An aluminium piston must not touch its 40 mm anodised aluminium bore. This ring guides it, and sits in a groove 12 mm wide with a root 36.8 mm in diameter. Across the top of the groove is a flat, 15.5 mm above the axis. A steel band, 14 mm wide, runs along the top of the bore with its underside 18.3 above the axis; the ring has to leave it free, along with its 15 mm wide seat. The piston should float slightly, since other bearings set its height. Load across the piston, upward or downward, reaches about 250 N, speed 2 m/s, in filtered air. The groove has a solid land on both sides, so the ring has to go on from below. 2,400 a year.

The band rules out a closed ring, and so do the lands beside the groove. An open ring in moulded acetal solves both: it slides well and springs over the piston.

The gap is 16 mm, 1 mm clear of the band at each side and wider than its seat. To pass the 36.8 mm root the ring opens by about 21 mm. At 1.45 mm thick that strains it by roughly 21 × 1.45/(3π × 19.1²) = 0.9%, which acetal stands.

Two toes at the gap reach in over the groove's flat with 0.25 mm to spare. They stop the ring from turning, so the gap stays under the band.

The outside is 39.7 mm, which leaves 0.15 mm of float all round. At 11.7 mm wide it has 0.3 mm of end play, and 250 N upward, where the gap bears nothing, gives 250/((39.7 − 16) × 11.7) = 0.9 MPa. At 2 m/s that makes 1.8 MPa·m/s, while plain acetal running dry stands only about 0.1 for long. So the ring can't slide steadily under full load at full speed: dry, it bears 250 N to about 0.1 m/s, and some 14 N at 2 m/s. The bore is greased at assembly, which lowers friction and wear, but can't be counted on to make up a factor of 18. The cylinder's data must therefore hold the steady load on the ring to those dry figures, falling in proportion as speed rises, and keep 250 N at 2 m/s to the moments of starting and braking. The brief doesn't say how long the two last together. If it is longer than that, this ring misses the need, and the lead engineer has to choose: accept the limit, or pay for a bearing proven at 1.8 MPa·m/s. Faces slope 0.5 degrees both ways from the middle, for the mould.

CAD program (FreeCAD, mm):

```python
"""Bearing ring."""

import math
import FreeCAD as App
import Part
from FreeCAD import Vector

BORE = 40
BEARING_W = 12
BEARING_ROOT = 36.8
BEARING_FLAT = 15.5
BEARING_D, BEARING_GAP, BEARING_PLAY, BEARING_DRAFT = 39.7, 16, 0.3, 0.5
BEARING_TOE_ROOM = 0.25  # the ring's two toes snap over the groove's flat with this to spare
# Acetal, in a bore greased at assembly. Steady load: 250 N to 0.1 m/s, and less in proportion above, to 14 N at 2 m/s.
# It takes 250 N at 2 m/s only for the moments of starting and braking.


def tan(degrees):
    return math.tan(math.radians(degrees))


def polygon(points):
    """A flat face with the given corners."""
    return Part.Face(Part.makePolygon(points + points[:1]))


def turned(points):
    """A solid of revolution: points are (x, radius) about X."""
    profile = polygon([Vector(x, 0, radius) for x, radius in points])
    return profile.revolve(Vector(0, 0, 0), Vector(1, 0, 0), 360)


half = (BEARING_W - BEARING_PLAY) / 2
lean, outer, inner, toe = half * tan(BEARING_DRAFT), BEARING_D / 2, BEARING_ROOT / 2, BEARING_FLAT + BEARING_TOE_ROOM
ring = turned([(-half, 0), (-half, outer - lean), (0, outer), (half, outer - lean), (half, 0)])

core = turned([(-half, 0), (-half, inner + lean), (0, inner), (half, inner + lean), (half, 0)])
flat = polygon([
    Vector(-half, -BORE, toe + lean),
    Vector(0, -BORE, toe),
    Vector(half, -BORE, toe + lean),
    Vector(half, -BORE, BORE),
    Vector(-half, -BORE, BORE),
]).extrude(Vector(0, 2 * BORE, 0))
ring = ring.cut(core.cut(flat))

gap = BEARING_GAP / 2
opening = polygon([
    Vector(-half, -gap - lean, 0),
    Vector(0, -gap, 0),
    Vector(half, -gap - lean, 0),
    Vector(half, gap + lean, 0),
    Vector(0, gap, 0),
    Vector(-half, gap + lean, 0),
]).extrude(Vector(0, 0, BORE))
ring = ring.cut(opening)

result = ring.removeSplitter()
Part.show(result)
```
